- Joins a pipe robot's central tray to its rear housing, and closes that housing's mouth.
- Datum: the tray's end face at the swivel axis; y sideways, z up.
- Tray end: y ±55, z −72 to 10. M6 threads at y ±41, z −17 and −43. Air duct at y −20, z 5.5, to be sealed by a 5 × 1.5 O-ring.
- Housing mouth: 160 wide, flat top at z 39, round belly of 92 mm radius, upper corners sloped at 35 degrees from upright. M5 threads at y ±40, z 33 and y ±70, z −51. A gasket lies between.
- Lines to pass beside the tray: two M12 × 1.5 glands at (66, −20) and (64, −39), an M8 fill valve at (−66, −20). An M5 air fitting feeds the duct from the housing.
- Loads: 200 N from a skid whose rollers stand 159 mm behind; 1,000 N pull.
- Flooded outside, dry inside. 20 a year.

The housing is wider than the tray, and that lets two sets of screws work from opposite sides. Four countersunk M6 go through the plate into the tray. Four M5 go the other way into the housing, with their heads outside the tray's outline where a key can reach them.

The plate is 8 mm of 6061-T6 in the housing's outline. That gives the M12 glands and the fill valve 8 mm of thread. The skid's 200 N × 0.159 m = 32 N m pulls each upper or lower pair of M6 screws, 26 mm apart, with about 1.2 kN, little for that size.

The M5 air thread meets a shallow 8 mm recess on the tray side. It is 1.1 mm deep, so the 1.5 mm O-ring is squeezed by a quarter. All holes are square to the faces, so the plate is profiled and drilled from the housing side, then turned over to be faced off and given the recess.

CAD program (build123d, mm):

```python
"""Rear end plate, set on the tray with flange sealant.

x runs to the rear from the tray's middle, so the tray's end face lies at x = 223.
"""

import math
from dataclasses import dataclass, replace
from build123d import *

PITCH = {3: 0.5, 4: 0.7, 5: 0.8, 6: 1, 8: 1.25, 12: 1.5, 20: 1.5, 25: 1.5}
CLEARANCE = {3: 3.4, 4: 4.5, 5: 5.5, 6: 6.6, 8: 9}
COUNTERBORE = {3: 6.5, 4: 8, 5: 10, 6: 11, 8: 15}
FLUSH = "ISO10642"
BUTTON = "ISO7380"
GASKET_T, GASKET_SQUEEZE = 1, 0.2
GASKET_GAP = GASKET_T - GASKET_SQUEEZE
TRAY_X = 223
INLET_RING = (5, 1.5)
PORT_Z = 5.5
INLET_Y = -20
HOUSING_Y, HOUSING_R, FACET_FOOT, FACET_L, FACET_TILT = 80, 92, -15, 66, 35
END_PLATE_T = 8
GLAND_SPOTS, VALVE_SPOT = [(66, -20), (64, -39)], (-66, -20)
PLATE_FACE = TRAY_X + END_PLATE_T
HOUSING_MOUTH = PLATE_FACE + GASKET_GAP
X = Vector(1, 0, 0)
BOTH = (-1, 1)
UP, DOWN = (Align.CENTER, Align.CENTER, Align.MIN), (Align.CENTER, Align.CENTER, Align.MAX)
CUT = Mode.SUBTRACT


def sin(degrees):
    return math.sin(math.radians(degrees))


def cos(degrees):
    return math.cos(math.radians(degrees))


def across(x):
    """Sketch plane (y, z) that extrudes to the rear."""
    return Plane.YZ.offset(x)


def facing(point, out):
    """A place at point whose z points out of the work."""
    return Plane(point, z_dir=out).location


def mirrored(half):
    """A whole outline from its right half."""
    return half + [(-u, *rest) for u, *rest in reversed(half)]


def bore(places, d, depth, lead_in=0):
    with Locations(*places):
        Cylinder(d / 2, depth, align=DOWN, mode=CUT)
        if lead_in:
            Cone(d / 2, d / 2 + lead_in, lead_in, align=DOWN, mode=CUT)


def tap(places, d, depth):
    """A thread, and its core hole three pitches deeper."""
    bore(places, d, depth)
    bore(places, d - PITCH[d], depth + 3 * PITCH[d])


@dataclass(frozen=True)
class Screws:
    """Screws of one size. A seat is the face under a head; grip is what they pass before their thread, sunk their counterbore."""
    norm: str
    d: int
    length: int
    grip: float
    seats: list
    sunk: float = 0

    def on(self, places):
        return replace(self, seats=[place * seat for place in places for seat in self.seats])

    def clear(self):
        if self.grip:
            bore(self.seats, CLEARANCE[self.d], self.grip)
        with Locations(*self.seats):
            if self.norm == FLUSH:
                Cone(CLEARANCE[self.d] / 2, 1.12 * self.d, 1.12 * self.d - CLEARANCE[self.d] / 2, align=DOWN, mode=CUT)
            if self.sunk:
                Cylinder(COUNTERBORE[self.d] / 2, self.sunk, align=UP, mode=CUT)

    def thread(self, depth=0):
        tap([seat * Pos(0, 0, -self.grip) for seat in self.seats], self.d, depth or self.length - self.grip + 2 * PITCH[self.d])

    def end_threads(self):
        """(male, diameter, pitch, from, to) of each screw's thread along the axis of a turned piece."""
        spans = [sorted((seat * Pos(0, 0, -z)).position.Z for z in (self.grip, self.length + 2 * PITCH[self.d])) for seat in self.seats]
        return [(False, self.d, PITCH[self.d], *span) for span in spans]

    def tapped_holes(self):
        """For the thread list of a bought unit."""
        spans = [[tuple((seat * Pos(0, 0, -z)).position) for z in (self.grip, self.length + 2 * PITCH[self.d])] for seat in self.seats]
        return [{"male": False, "d": self.d, "pitch": PITCH[self.d], "from": a, "to": b} for a, b in spans]


PLATE_SCREWS = Screws(FLUSH, 6, 20, END_PLATE_T, [facing((PLATE_FACE, y, z), X) for y, z in mirrored([(41, -17), (41, -43)])])
HOUSING_SCREWS = Screws(BUTTON, 5, 16, HOUSING_MOUTH - TRAY_X, [facing((TRAY_X, y, z), -X) for y, z in mirrored([(40, 33), (70, -51)])])
LIFT_INLET, INLET_SEAT = facing((PLATE_FACE, INLET_Y, PORT_Z), X), facing((TRAY_X, INLET_Y, PORT_Z), -X)
TRAY_GLANDS = [facing((end * TRAY_X, y, z), -end * X) for end in BOTH for y, z in GLAND_SPOTS]
FILL_VALVE = facing((TRAY_X, *VALVE_SPOT), -X)


def housing_section(plane):
    side_z = -math.sqrt(HOUSING_R**2 - HOUSING_Y**2)
    half = [(HOUSING_Y, side_z), (HOUSING_Y, FACET_FOOT), (HOUSING_Y - FACET_L * sin(FACET_TILT), FACET_FOOT + FACET_L * cos(FACET_TILT))]
    with BuildSketch(plane) as section:
        with BuildLine():
            Polyline(mirrored(half))
            ThreePointArc((-HOUSING_Y, side_z), (0, -HOUSING_R), (HOUSING_Y, side_z))
        make_face()
    return section.sketch


with BuildPart() as plate:
    extrude(housing_section(across(TRAY_X)), amount=END_PLATE_T, dir=X)
    PLATE_SCREWS.clear()
    HOUSING_SCREWS.clear()
    tap(TRAY_GLANDS[2:], 12, END_PLATE_T)
    tap([FILL_VALVE], 8, END_PLATE_T)
    tap([LIFT_INLET], 5, 5.5)
    bore([INLET_SEAT], INLET_RING[0] + 2 * INLET_RING[1], 0.75 * INLET_RING[1])

result = plate.part
```
